- Job: keep the long edge of a drone's thin plastic hatch down on its foam seal, between two hatch screws 186 mm apart. One on each side.
- Datum: the front screw, 80 mm from the hatch's middle line. The seal runs 97 to 101 mm from that line and is squeezed by 1 mm; it must not open.
- The hatch's underside is curved. Along the edge it rises 2.1 mm from 11 to 93 mm behind the datum, and 2.9 mm by 175 mm.
- Load: the seal pushes up with 0.05 N/mm. At 35 m/s suction adds 0.5 kPa over a strip 104 mm wide.
- Room: 70 to 92 mm from the middle line and 25 mm deep. Lugs under the hatch reach 9 mm each way from each screw.
- Outdoor aircraft; 80 a year.

The load is (0.05 + 0.052) x 186 = 19 N, spread between the screws. A narrow rib on edge resists it with little weight, so I use 2 mm phenolic laminate, laser-cut and bonded upright under the hatch.

- **Depth 12 mm.** Taking 7 GPa, the bow is 5 x 19 x 186³ / (384 x 7,000 x 288) = 0.8 mm, so the seal keeps a little of its 1 mm squeeze. At 10 mm deep the bow would be 1.4 mm and the seal would open. The margin is small and needs a test.
- **Length 164 mm.** Each end stops 11 mm from its screw, 2 mm clear of the lug.
- **Top edge** cut to the hatch's curve, so that the glue line stays even.
- **Ends** taper to 5 mm over 30 mm, where bending is small.
- **Place:** 87 to 89 mm from the middle line, 3 mm inside the outer limit.

The model, in build123d:

```python
"""Middle hatch stiffener, drawn where it sits in the drone's body: x from the hatch's middle line, y to the rear, z up.

The datum, the front screw, is at x 80, y -67.
"""

import math
from build123d import *

GLUE = 0.1  # bond line
THIN = 2
POD_HALF = 120
NOSE_TIP, NOSE_SEAM, POD_END = -620, -380, 640
POD_ROWS = [(NOSE_TIP, 2.5, 125, 131, 2, 2), (-615, 7, 117, 137, 5, 6), (-600, 17, 102, 148, 9, 13), (-560, 42, 68, 173, 16, 24),
            (-500, 75, 37, 207, 22, 32), (-440, 99, 19, 233, 26, 36), (NOSE_SEAM, 113, 8, 250, 28, 38), (-250, POD_HALF, 0, 271, 28, 38),
            (-120, POD_HALF, 0, 279, 28, 38), (100, POD_HALF, 0, 284, 28, 38), (220, POD_HALF, 0, 282, 28, 38), (345, POD_HALF, 8, 278, 28, 38),
            (430, 113, 35, 273, 28, 38), (520, 90, 82, 265, 28, 37), (600, 58, 136, 255, 28, 34), (POD_END, 39, 168, 248, 28, 31)]
DRAFT, CROWN = math.radians(1.5), math.radians(4.5)  # slope of back and belly in the middle, and where they meet the corners
POD_WALL = 1.3
HATCH_SCREW_Y = (-357, -67, 119, 336)
STIFFENER_X, STIFFENER_H = 88, 12  # under the hatch


def closed(*edges):
    """One outline from edges and corner points in turn; straight lines close the gaps."""
    ends = [(e.position_at(0), e.position_at(1)) if isinstance(e, Edge) else (Vector(e), Vector(e)) for e in edges]
    out = []
    for edge, (_, end), (start, _) in zip(edges, ends, ends[1:] + ends[:1]):
        out += [edge] * isinstance(edge, Edge) + ([Edge.make_line(end, start)] if (end - start).length > 1e-6 else [])
    return Wire(out)


def eased(rows, at):
    """The sizes between rows, on curves that never overshoot them."""
    steps = [b[0] - a[0] for a, b in zip(rows, rows[1:])]
    rates = [[(v - u) / h for u, v in zip(a, b)] for a, b, h in zip(rows, rows[1:], steps)]
    slopes = [rates[0], *([2 * p * q / (p + q) if p * q > 0 else 0 for p, q in zip(a, b)] for a, b in zip(rates, rates[1:])), rates[-1]]
    k = min(max(sum(r[0] <= at for r in rows) - 1, 0), len(steps) - 1)
    h, t = steps[k], (at - rows[k][0]) / steps[k]
    return [(1 + 2 * t) * (1 - t) ** 2 * a + t * (1 - t) ** 2 * h * p + t * t * (3 - 2 * t) * b + t * t * (t - 1) * h * q
            for a, b, p, q in zip(rows[k], rows[k + 1], slopes[k], slopes[k + 1])][1:]


def pod_sizes(y, depth=0):
    """Half width, belly, back and the two radii at y, that far under the skin."""
    w, z0, z1, top, low = eased(POD_ROWS, y)
    dw, d0, d1 = (depth * math.hypot(1, b - a) for a, b in zip(eased(POD_ROWS, y - 0.5)[:3], eased(POD_ROWS, y + 0.5)))
    return w - dw, z0 + d0, z1 - d1, max(top - depth, 1), max(low - depth, 1)


def crown(w, z, r, up):
    """The back (1) or belly (-1) as two arcs, each a centre and a radius: the crown and the corner."""
    reach = w - r + r * math.sin(CROWN)
    big = reach / (math.sin(CROWN) - math.sin(DRAFT))
    x0, z0 = -big * math.sin(DRAFT), z - up * big * math.cos(DRAFT)
    return (x0, z0, big), (w - r, z0 + up * (big - r) * math.cos(CROWN), r)


def pod_height(x, y, up=1, depth=0):
    """Height of the back (1) or the belly (-1) over x, y."""
    w, z0, z1, top, low = pod_sizes(y, depth)
    big, corner = crown(w, *((z1, top) if up > 0 else (z0, low)), up)
    cx, cz, r = big if abs(x) <= corner[0] + corner[2] * math.sin(CROWN) else corner
    return cz + up * math.sqrt(max(r * r - (abs(x) - cx) ** 2, 0))


BONDED = POD_WALL + GLUE
span = 1

y0, y1 = HATCH_SCREW_Y[span] + 11, HATCH_SCREW_Y[span + 1] - 11
under = lambda y, drop=0: Vector(STIFFENER_X - THIN / 2, y, pod_height(STIFFENER_X + THIN / 2, y, 1, BONDED) - drop)
top = Edge.make_spline([under(y0 + (y1 - y0) * k / 6) for k in range(7)])
with BuildPart() as part:
    extrude(Face(closed(top, under(y1, 5), under(y1 - 30, STIFFENER_H), under(y0 + 30, STIFFENER_H), under(y0, 5))), THIN, dir=(1, 0, 0))

result = part.part
```
